A phone gimbal's handle is held for long spells, sometimes with damp hands, and needs a soft, non-slip panel under the palm.

- Datum: handle axis, z up from the heel, y toward the palm.
- The panel lies on a cylindrical bed of radius 17.
- The recess round it runs from z 9.9 to 97.1 and from y 3.9 rearward on both sides. Seen from the side, its two front corners have a radius of 9.1.
- The hard shell round the recess has a radius of 17.3 at the lower end and 17.8 at the upper.
- The panel may stand at most 1 mm above the shell, and its edge must not catch the skin.
- It must stay on for the product's life, in sweat and at 0 to 40 °C.
- 300,000 a year.

EPDM rubber stands up to sweat and gives friction without a separate coating. I mould it to the curve, so the adhesive doesn't have to hold a flat sheet bent.

The outside follows the shell's cone, 0.8 mm higher, so the palm feels the rubber first. Against the straight bed this gives a thickness of 1.1 mm at the lower end and 1.6 at the upper, even enough to cure uniformly. The outline is 0.1 mm inside the recess all round, with 9 mm corners. The outer edge is rounded by 0.5 mm so that it doesn't catch.

As the panel stops 4 mm behind the handle's middle, it wraps less than half way round: it leaves the mould and drops into the recess in a straight line.

Only adhesive holds the panel, and EPDM is hard to bond: an ordinary adhesive on the bare rubber would peel long before the product's life is over. The inner face is therefore cleaned of mould release, primed for EPDM and bonded over its whole area with an acrylic transfer tape for low-energy surfaces, at most 0.13 mm thick. With the tape the panel stands 0.93 mm above the shell, within the 1 mm allowed.

The model, in CadQuery:

```python
"""Grip."""

import cadquery as cq

HANDLE_L = 141
HEEL_R = 17.25
TOP_R = 18
GRIP_Z, GRIP_Y, GRIP_PROUD, GRIP_BED = (10, 97), 4, 0.8, 17


def barrel(grow=0):
    """The handle's cone, a little longer than the handle."""
    return cq.Workplane(
        obj=cq.Solid.makeCone(HEEL_R + grow, HEEL_R + grow + (TOP_R - HEEL_R) * 150 / HANDLE_L, 150)
    )


def grip_outline():
    low, high = GRIP_Z
    return (
        cq.Workplane("YZ")
        .polyline([(GRIP_Y, low), (30, low), (30, high), (GRIP_Y, high)])
        .close()
        .extrude(30, both=True)
        .edges("|X and <Y")
        .fillet(9)
    )


grip = barrel(GRIP_PROUD).intersect(grip_outline())
grip = grip.faces("%CONE").edges().fillet(0.5)
grip = grip.cut(cq.Workplane("XY").circle(GRIP_BED).extrude(HANDLE_L))  # this face is primed and taped to the bed

result = grip
```
